Two identical covers close the front corners of a toy robot's column, one turned end for end on the other side. We need 20,000 a year.

Use the column's flat front face as z = 0, its centre line as x = 0 and mid-height as y = 0.

- Snap pins, 5.5 mm thick, stand out of that face at x = 10, y = ±25. Each has a 6.6 mm collar at its foot, which stands 0.8 mm out of the face. They reach 9.8 mm, and their 6.2 mm barbs catch 9 mm out and need a 6.8 mm recess beyond.
- A strip of small parts fills the centre line to x = 4.95.
- The column's own corner is at x = 24.95, running back from z = 0.
- Side covers stand out to x = 34.95 and begin at z = -10. The new piece should meet them flush.
- There is room from y = -65 to 55 on either side.

Children lift the 2.2 kg robot by the column, so the cover mustn't buckle in the hand.

The cover is flat in front, then bends round the corner on a 22 mm radius until its edge, at x = 34.7, is within 0.3 mm of level with the side covers. It stops at z = -8.4, which leaves 1.6 mm before them. Inside, it clears the column's corner by about 3 mm.

The curved ABS wall is 1.8 mm thick, and 1.3 mm under the band. To lift 22 N between thumb and fingers, at a friction of 0.4, takes 22 / (2 × 0.4) = 27.5 N on each side. All of that may bear on one cover's rear edge, 17 mm behind the band's inner edge. Only the two 8.6 mm bosses hold the wall, 3 mm inside the band, so some 15 mm of the thin wall works at each, and sees 27.5 × 17 / (2 × 15 × 1.3² / 6) = 55 MPa. ABS yields at about 40, so the cover as drawn can buckle in the hand. COLUMN_PANEL_WALL must grow from 1.8 to 3 mm, which thickens the wall inward. It then sees most at the rims of the bosses, 27.5 × 17 / (2 × 8.6 × 3² / 6) = 18 MPa, which leaves room for a hand nearer one end, and it still clears the column's corner by 2 mm. The piece is 100 mm long and the same at both ends, so one mould serves both sides. Its inner edge lies at x = 5.05, 0.1 mm from the centre strip, and steps back to 8 mm near the ends.

Two bosses carry the pin holes, which open through the face so that the barbs have their recess. A shallow band, 0.5 mm deep and narrowed at mid-height, decorates the curve. The mould opens straight along z without slides.

The part in CadQuery (millimetres):

```python
"""Column panel."""

import math
import cadquery as cq

P = 10  # pitch
HALF = 4.95  # half a beam's thickness: neighbours stay 0.1 apart
HOLE = 5.6
RECESS, RECESS_DEEP = 6.8, 0.9  # at each mouth, for a pin's collar or barb
REACH = 2 * HALF - RECESS_DEEP  # from a mouth to the face that a barb catches on
SOCKET = 8.4  # outside of a tube round one hole
DRAFT = 0.6
SLOPE = math.tan(math.radians(DRAFT))
COLUMN_PANEL_LONG, COLUMN_PANEL_HOLES, COLUMN_PANEL_R, COLUMN_PANEL_WALL = 100, 25, 22, 1.8
COLUMN_PANEL_CENTRE, COLUMN_PANEL_EDGE = (13, -12), -8.4
SIDES = 1, -1


def turned(*points):
    """A solid of revolution about z through (radius, z) points."""
    return cq.Workplane("XZ").polyline(points).close().revolve(360, (0, 0), (0, 1))


def bore(deep, far, slope):
    """A pin hole from its mouth at z = 0 inward along z; far: the length of a second recess behind it."""
    return turned(
        (0, 0),
        (RECESS / 2 + 0.03, 0),
        (RECESS / 2, RECESS_DEEP),
        (HOLE / 2 + slope * (deep - RECESS_DEEP), RECESS_DEEP),
        (HOLE / 2, deep),
        (RECESS / 2, deep),
        (RECESS / 2 + 0.03 * far, deep + far),
        (0, deep + far),
    )


def column_body(inset):
    """All that lies under the column panel's face, that far in."""
    x, z = COLUMN_PANEL_CENTRE
    r = COLUMN_PANEL_R - inset
    return (
        cq.Workplane("XZ")
        .moveTo(-P, z)
        .lineTo(-P, z + r)
        .lineTo(x, z + r)
        .threePointArc((x + r * math.sqrt(0.5), z + r * math.sqrt(0.5)), (x + r, z))
        .close()
        .extrude(COLUMN_PANEL_LONG, both=True)
    )


def mirrored(points):
    """The points in reverse order, on the other side of y = 0."""
    return [(x, -y) for x, y in points[::-1]]


end, holes = COLUMN_PANEL_LONG / 2, [(P, s * COLUMN_PANEL_HOLES) for s in SIDES]

half_outline = [(5.05, 37), (8, 40), (8, end), (40, end)]
outline = (
    cq.Workplane("XY", origin=(0, 0, COLUMN_PANEL_EDGE))
    .polyline(half_outline + mirrored(half_outline))
    .close()
    .extrude(2 * P - COLUMN_PANEL_EDGE)
)
part = column_body(0).cut(column_body(COLUMN_PANEL_WALL)).intersect(outline)

# the sunk band, waisted at its middle
left = [(21, 5), (17.5, 12), (17.5, 38), (21, 44), (21, end + 1)]
right = [(27.5, 5), (30, 12), (30, 38), (27.5, 44), (27.5, end + 1)]
band = (
    cq.Workplane("XY", origin=(0, 0, -P))
    .polyline(mirrored(right) + right + left[::-1] + [(x, -y) for x, y in left])
    .close()
    .extrude(3 * P)
    .cut(column_body(0.5))
)
part = part.cut(band)

# Holes with draft, each in its tube
radius = (SOCKET + 0.2) / 2
tube = turned((0, 0.05), (radius - SLOPE * (9 - 0.05), 0.05), (radius, 9), (0, 9))
socket = bore(REACH, 2, SLOPE)
for x, y in holes:
    part = part.union(tube.translate((x, y, 0)))
for x, y in holes:
    part = part.cut(socket.translate((x, y, 0.05)))

result = part
```
